Background: a drone's outrunner motor drives its propeller directly. This is the fixed part that carries windings and bearings.

Heights from the mount's face, z up:
- Mount: 5 mm thick, four countersunk M4 x 12 from below on a 40 mm circle.
- Stator: 52 mm bore, 14 high, bonded on with its underside at z = 7. Its windings start 60 mm across and hang down to z = 3.7.
- Magnet ring: turns round the stator, with its underside at z = 5.
- Shaft: 12 mm, in two 6901 bearings (24 outside, 6 wide) with a 7 mm spacer between the inner rings. The upper bearing ends at z = 24.
- Under the lower bearing the shaft carries a washer and screw head, 4.2 mm together, which turn and must clear the mount.
- A wave washer, 1 mm when fitted, preloads the upper bearing.
- Three phase leads pass down through a 14 x 5 mm slot, 32 mm from the axis.
- Loads: 65 N upward along the shaft, 2.4 N m of torque, up to 6 N m of rocking.
- Cooling air must get through. 480 a year.

Nearly every working face is round and must be concentric, so the base is turned from 7075, then lightened and tapped on the mill.

The lower bearing sits at z = 5 to 11, which leaves 0.8 mm under the turning screw head. It goes in from below against an inner shoulder, so thrust pulls it onto metal. The upper one goes in from above over the wave washer. Their centres are 13 mm apart, so 6 N m of rocking puts about 460 N on each.

A 30 mm tower leaves 3 mm of wall round the bearings. Four spokes, 8 mm wide, join it to the stator's seat and hold the M4 threads; the windows between them save weight. A shoulder of 57 mm sets the stator's height. The 2.5 mm flange, 76 mm across, spreads the load on the mount and holds the lead slot. Above it, a 2.5 mm gap lets cooling air in under the magnet ring.

The part in CadQuery (millimetres):

```python
"""Motor base."""

import math
import cadquery as cq

PITCH = {3: 0.5, 4: 0.7}
LEAD_IN = 0.4
BOND = 0.08
BEARING_BOND = 0.02
MOTOR_PCD = 40
LEAD_X = -32
LEAD_L = 14
LEAD_W = 5
BASE_D = 76
BASE_FLANGE = 2.5
SHOULDER_D = 57
STATOR_Z = 7
STATOR_H = 14
STATOR_BORE = 52
TOWER_D = 30
SPOKE_W, BASE_VENT, BASE_TAP = 8, (15.5, 23.5), 10
BEARING_D = 24
BEARING_W = 6
LAND_D = 20
SPACER_L = 7
LOWER_Z, WAVE = 5, (23.6, 19, 1)  # the preload washer as fitted; free, it is 1.8 high
UPPER_Z = LOWER_Z + BEARING_W + SPACER_L
TOWER_Z = UPPER_Z + BEARING_W


def turned(point, angle, about=(0, 0)):
    """A point of a plane, turned anticlockwise and then shifted."""
    c, s = math.cos(math.radians(angle)), math.sin(math.radians(angle))
    return about[0] + point[0] * c - point[1] * s, about[1] + point[0] * s + point[1] * c


def tapped(points, d, depth):
    """Blind threads with their deeper core holes."""
    thread = cq.Workplane("XY").pushPoints(points).circle(d / 2).extrude(depth)
    core = cq.Workplane("XY").pushPoints(points).circle((d - PITCH[d]) / 2).extrude(depth + 3 * PITCH[d])
    return thread.union(core)


def vent(radii, rib, corner, height):
    """A window between two radii, bounded by straight ribs at 45 degrees either side of +x."""
    inner, outer = [turned((math.sqrt(r**2 - (rib / 2) ** 2), -rib / 2), 45) for r in radii]
    return (
        cq.Workplane("XY")
        .moveTo(inner[0], -inner[1])
        .lineTo(outer[0], -outer[1])
        .threePointArc((radii[1], 0), outer)
        .lineTo(*inner)
        .threePointArc((radii[0], 0), (inner[0], -inner[1]))
        .close()
        .extrude(height)
        .edges("|Z")
        .fillet(corner)
    )


MOTOR_SCREWS = [turned((MOTOR_PCD / 2, 0), 45 + 90 * k) for k in range(4)]

BASE_SEAT, BEARING_SEAT, BASE_TOP = (STATOR_BORE - BOND) / 2, (BEARING_D + BEARING_BOND) / 2, STATOR_Z + STATOR_H
BASE_OUTSIDE = [(TOWER_D / 2, TOWER_Z), (TOWER_D / 2, BASE_TOP), (BASE_SEAT - LEAD_IN, BASE_TOP), (BASE_SEAT, BASE_TOP - LEAD_IN), (BASE_SEAT, STATOR_Z),
                (SHOULDER_D / 2, STATOR_Z), (SHOULDER_D / 2, BASE_FLANGE), (BASE_D / 2, BASE_FLANGE), (BASE_D / 2, 0)]
UPPER_SEAT = [(BEARING_SEAT + LEAD_IN, TOWER_Z), (BEARING_SEAT, TOWER_Z - LEAD_IN), (BEARING_SEAT, UPPER_Z - WAVE[2]), (LAND_D / 2, UPPER_Z - WAVE[2])]
LOWER_SEAT = [(BEARING_SEAT + LEAD_IN, 0), (BEARING_SEAT, LEAD_IN), (BEARING_SEAT, LOWER_Z + BEARING_W), (LAND_D / 2, LOWER_Z + BEARING_W)]

base = (
    cq.Workplane("XZ")
    .polyline([*BASE_OUTSIDE, *LOWER_SEAT, *UPPER_SEAT[::-1]])
    .close()
    .revolve(360, (0, 0, 0), (0, 1, 0))
)

window = vent(BASE_VENT, SPOKE_W, 3.2, TOWER_Z)
for k in range(4):
    base = base.cut(window.rotate((0, 0, 0), (0, 0, 1), 90 * k))

base = base.cut(cq.Workplane("XY").center(LEAD_X, 0).slot2D(LEAD_L, LEAD_W, 90).extrude(BASE_FLANGE))
base = base.cut(tapped(MOTOR_SCREWS, 4, BASE_TAP))

result = base
```
